Spray and dust must be kept out of the hollow shaft at the middle of a drone's rotor. The way in is a round hole in the plate that clamps the blades.

With z = 0 on the plate's outer face and outward positive: the hole is 22 mm across at the face and tapers in by 1° a side. The plate is 4.3 mm thick round the hole, with an open recess behind. The shaft's end lies at z = −12.3. The blade screws and their washers leave a free circle 68 mm across on the outer face.

The rotor turns at up to 2,500 rpm, and on some motors the hole faces the ground. The closure must go in and come out by hand when blades are changed, without tools, and survive pesticide and sun. Each drone takes six, so 180,000 a year.

A soft plug that snaps through the plate needs no screw and no tool. I mould it in TPU, which gives enough to pass the hole and to be stripped off the mould over its own barb. A simple two-plate tool is not enough: its core would still fill the plug while the barb, 2.4 mm thick, had to pass a gap of 1.8 mm. So the tool needs a core that draws back first, by at least 9 mm. Ejector pins under the dome's rim then push the plug out, and its barb folds inward.

The neck is 22.2 mm across, slightly over the hole, so it seals all round. Just behind the plate, at z = −4.4, a barb of 23.2 mm hooks the edge by about 0.7 mm a side. It tapers to 21.4 mm at z = −7, to find the hole. That leaves 5.3 mm to the shaft.

The plug is hollow, with a wall near 2 mm, so the barb can fold inward.

Outside, a shallow dome 38 mm across and 4 mm high covers the joint and gives a fingernail an edge. It is round and centred, so it adds no imbalance.

The model, in build123d:

```python
"""Hub cap."""

from math import cos, radians, tan
from build123d import *

Z = Vector(0, 0, 1)
CLAMP_T = 6.3


def outline(points, r=0, grow=0, z=0):
    """A polygon with rounded corners, moved outward by grow. A third number in a point is its own radius."""
    corners = [Vector(p[0], p[1], z) for p in points]
    hand = 1 if sum(a.cross(b).Z for a, b in zip(corners, corners[1:] + corners[:1])) > 0 else -1
    runs = []
    for k, p in enumerate(corners):
        a, b = (p - corners[k - 1]).normalized(), (corners[(k + 1) % len(corners)] - p).normalized()
        p += (a + b).cross(Z) * (hand * grow / (1 + a.dot(b)))
        radius, half = points[k][2] if len(points[k]) > 2 else r, radians(a.get_angle(b)) / 2
        if radius:
            radius = max(radius + grow * (1 if a.cross(b).Z * hand > 0 else -1), 0.3)
            runs.append((p - a * radius * tan(half), p + (b - a).normalized() * radius * (1 / cos(half) - 1), p + b * radius * tan(half)))
        else:
            runs.append((p,))
    edges = []
    for k, run in enumerate(runs):
        edges += [Edge.make_line(runs[k - 1][-1], run[0])] + ([Edge.make_three_point_arc(*run)] if len(run) > 1 else [])
    return Wire(edges)


class Turned(BasePartObject):
    """A profile of (radius, height) revolved about the plane's normal."""

    def __init__(self, profile, on=Plane.XY, mode=Mode.ADD):
        super().__init__(on * Solid.revolve(Plane.XZ * Face(outline(profile)), 360, Axis.Z), mode=mode)


with BuildPart() as p:
    Turned([(0, 4), (18.5, 3.5, 2), (19, 0), (11.1, 0), (11.05, 2 - CLAMP_T), (11.6, 1.9 - CLAMP_T), (10.7, -7), (9.3, -7), (9.1, 1.8), (0, 2)])

result = p.part
```
